Where an aircraft servo's output shaft leaves its housing, a ring must hold the shaft seal and keep dirt off it. z runs rearwards from the housing's front face, on the shaft's axis.

- Housing: a plain 12.98 mm bore, open at z 0. A needle bearing's outer cup fills it from z 2.
- Seal: a PTFE lip seal, 11.4 mm outside and 2.2 mm wide, fitted from the rear.
- Shaft: 8 mm up to z −2, then rising to an 8.5 mm seal land at z −1. The ring goes on over the shaft's front end, together with the housing.
- A lever turns ahead of z −6.5.
- Rain, dust, fuel splash and immersion to IP67.
- The seal must be replaceable.
- Quantity: 300 a year.

The ring only holds a seal that doesn't turn in it, so aluminium is hard enough. It is turned from 6061-T6, with outside, bore and seal gland in one chucking, which keeps the seal true to the shaft.

A 12.95 mm spigot enters the housing by 2 mm and rests on the bearing cup. Retaining compound fills the 0.015 mm gap all round, seals it, and lets go when warmed, so that the seal can be changed.

The gland is 11.4 mm across and 2.4 mm deep, which leaves 0.8 mm of wall round the seal. In front of it lies a 9 mm grease room, 1.8 mm long. A dirt lip 0.8 mm thick closes the room with an 8.2 mm bore, 0.1 mm clear of the shaft. The lip ends before the shaft starts to rise.

The head is 13 mm across and stands out 3 mm, well short of the lever.

The model, in build123d:

```python
"""Seal collar."""

from typing import NamedTuple
from build123d import *

class Bearing(NamedTuple):
    bore: float
    outside: float
    width: float
    tight: float = 0.01

    @property
    def seat(self):
        return self.outside - self.tight


LEAD_IN, EDGE_BREAK = 0.3, 0.15
COLLAR_D, COLLAR_H = 13, 3
HK0908 = Bearing(9, 13, 8, 0.02)
BOND_PLAY = 0.03
WALL_Z = 10
FRONT_CUP_Z = WALL_Z - HK0908.width
COLLAR_SPIGOT_D = HK0908.seat - BOND_PLAY  # sits against the needle cup; retaining compound holds and seals it, and lets go when warmed
COLLAR_BORE, COLLAR_LIP_T, COLLAR_ROOM_D = 8.2, 0.8, 9  # the room before the seal is packed with grease
LIP_SEAL_D = 11.4
LIP_SEAL_Z = FRONT_CUP_Z - 2.4


def half_section(points):
    """(radius, z) points, to be revolved about Z."""
    with BuildSketch(Plane.XZ) as section:
        with BuildLine():
            Polyline(*points, close=True)
        make_face()
    return section.sketch


def collar_outside():
    """(radius, z), from the front."""
    r, spigot = COLLAR_D / 2, COLLAR_SPIGOT_D / 2
    return [(r - LEAD_IN, -COLLAR_H), (r, LEAD_IN - COLLAR_H), (r, -LEAD_IN), (spigot, 0),
            (spigot, FRONT_CUP_Z - EDGE_BREAK), (spigot - EDGE_BREAK, FRONT_CUP_Z)]


def collar_inside():
    """(radius, z), from the rear: the seal's gland, the grease room and the dirt lip."""
    gland, room, bore, lip_z = LIP_SEAL_D / 2, COLLAR_ROOM_D / 2, COLLAR_BORE / 2, COLLAR_LIP_T - COLLAR_H
    return [(gland + EDGE_BREAK, FRONT_CUP_Z), (gland, FRONT_CUP_Z - LEAD_IN), (gland, LIP_SEAL_Z), (room, LIP_SEAL_Z),
            (room, lip_z), (bore, lip_z), (bore, -COLLAR_H)]


with BuildPart() as collar:
    revolve(half_section(collar_outside() + collar_inside()), Axis.Z)

result = collar.part
```
